This panel closes the end of a robot's cast connector box and holds every plug that comes from the control cabinet. Positions count from the panel's centre, 70 mm above the floor.

- Box: opening 172 wide, from 51 below to 55 above centre; M5 threads at 94 left and right, 61 up and down, and at 61 up and down on the middle line.
- Two shell-36 connectors: 57.15 thread passing outward, 63.5 square flange behind the panel, four M4 on a 49.2 square.
- Three small connectors with 16 mm necks, 24 mm nuts behind, and caps 20, 25 and 34 across in front.
- Heavy cables hang from the two large connectors.
- Workshop floor, dust and spatter. 400 a year.

Five connectors and six screws in one flat face: a laser cuts all of that in one pass with no tool, so the panel is 3 mm DC01 sheet, deburred and zinc-plated.

The large connectors go low and side by side, 78 apart and 16 below centre. That leaves 14.5 between their flanges and about 3 between flange and opening edge. Their holes are 57.65, a quarter millimetre clear all round, and 3.7 of sheet remains between each hole and its M4 screws.

The three small ones sit in the strip above, at 36 to 40 over centre, where their nuts still fit inside the opening. Their caps stay at least 9 apart, room for fingers. The outline is 206 × 137 with 4 mm corners. Its lower edge ends 2 above the floor, so the panel never stands on it.

The part in build123d (millimetres):

```python
"""Connector panel."""

from build123d import *

PITCH = {3: 0.5, 4: 0.7, 5: 0.8, 6: 1, 8: 1.25, 10: 1.5, 12: 1.75, 16: 1.5, 20: 1.5}
DOWN = (Align.CENTER, Align.CENTER, Align.MAX)
LEAD_IN = 0.5


def corners(a, b):
    return [(i * a / 2, j * b / 2) for i, j in ((-1, -1), (1, -1), (1, 1), (-1, 1))]


def outline(points, plane=Plane.XY):
    """A closed sketch through corners (a, b) or (a, b, radius)."""
    turn = sum(p[0] * q[1] - q[0] * p[1] for p, q in zip(points, [*points[1:], points[0]]))
    with BuildSketch(plane) as sketch:
        Polygon(*[p[:2] for p in (points if turn > 0 else points[::-1])], align=None)
        for a, b, radius in (p for p in points if len(p) == 3):
            fillet(sketch.vertices().sort_by_distance((a, b, 0))[0], radius)
    return sketch.sketch


def oblong(a0, a1, b0, b1, r):
    return [(a0, b0, r), (a1, b0, r), (a1, b1, r), (a0, b1, r)]


def sink(*tables):
    """Cuts tables of holes into the part being built."""
    cutters = []
    for holes in tables:
        with BuildPart(mode=Mode.PRIVATE) as cutter:
            Cylinder(holes.d / 2, holes.depth, align=DOWN)
            if holes.kind == "tap":
                Cylinder((holes.d - PITCH[holes.d]) / 2, holes.drilled, align=DOWN)
            if holes.kind == "pin":
                Cylinder(holes.d / 2 - 0.1, holes.drilled, align=DOWN)
            if holes.kind in ("pin", "blind") or holes.channel:
                r = (holes.d - PITCH[holes.d]) / 2 if holes.channel else holes.d / 2 - 0.1 * (holes.kind == "pin")
                with Locations((0, 0, -holes.drilled)):
                    Cone(0, r, 0.6 * r, align=DOWN)
            if holes.kind == "fit":
                Cone(holes.d / 2 - LEAD_IN, holes.d / 2 + LEAD_IN, 2 * LEAD_IN, align=DOWN)
        cutters += [seat * cutter.part for seat in holes.seats()]
    add(cutters, mode=Mode.SUBTRACT)


BOX_WIDTH = 206
BOX_HEIGHT = 140
PANEL_T = 3
PANEL_SPOTS = [*corners(188, 122), (0, -61), (0, 61)]
BIG_SOCKETS = [(-39, -16), (39, -16)]
BIG_SOCKET_D = 57.15
BIG_SOCKET_SCREWS = corners(49.2, 49.2)
SMALL_SOCKETS, SOCKET_NECK = [(-26, 40), (6, 40), (48, 36)], 16
PANEL_OUTLINE = oblong(-BOX_WIDTH / 2, BOX_WIDTH / 2, 2 - BOX_HEIGHT / 2, BOX_HEIGHT / 2 - 1, 4)
PANEL_HOLES = [(5.5, PANEL_SPOTS), (BIG_SOCKET_D + 0.5, BIG_SOCKETS), (SOCKET_NECK + 0.3, SMALL_SOCKETS),
               (4.5, [(x + a, y + b) for x, y in BIG_SOCKETS for a, b in BIG_SOCKET_SCREWS])]


def blank(points, holes):
    with BuildSketch() as sketch:
        add(outline(points))
        for d, spots in holes:
            with Locations(*spots):
                Circle(d / 2, mode=Mode.SUBTRACT)
    return sketch.sketch


def plate(sketch, thickness, *holes):
    with BuildPart() as part:
        extrude(sketch, thickness)
        if holes:
            sink(*holes)
    return part.part


result = plate(blank(PANEL_OUTLINE, PANEL_HOLES), PANEL_T)
```
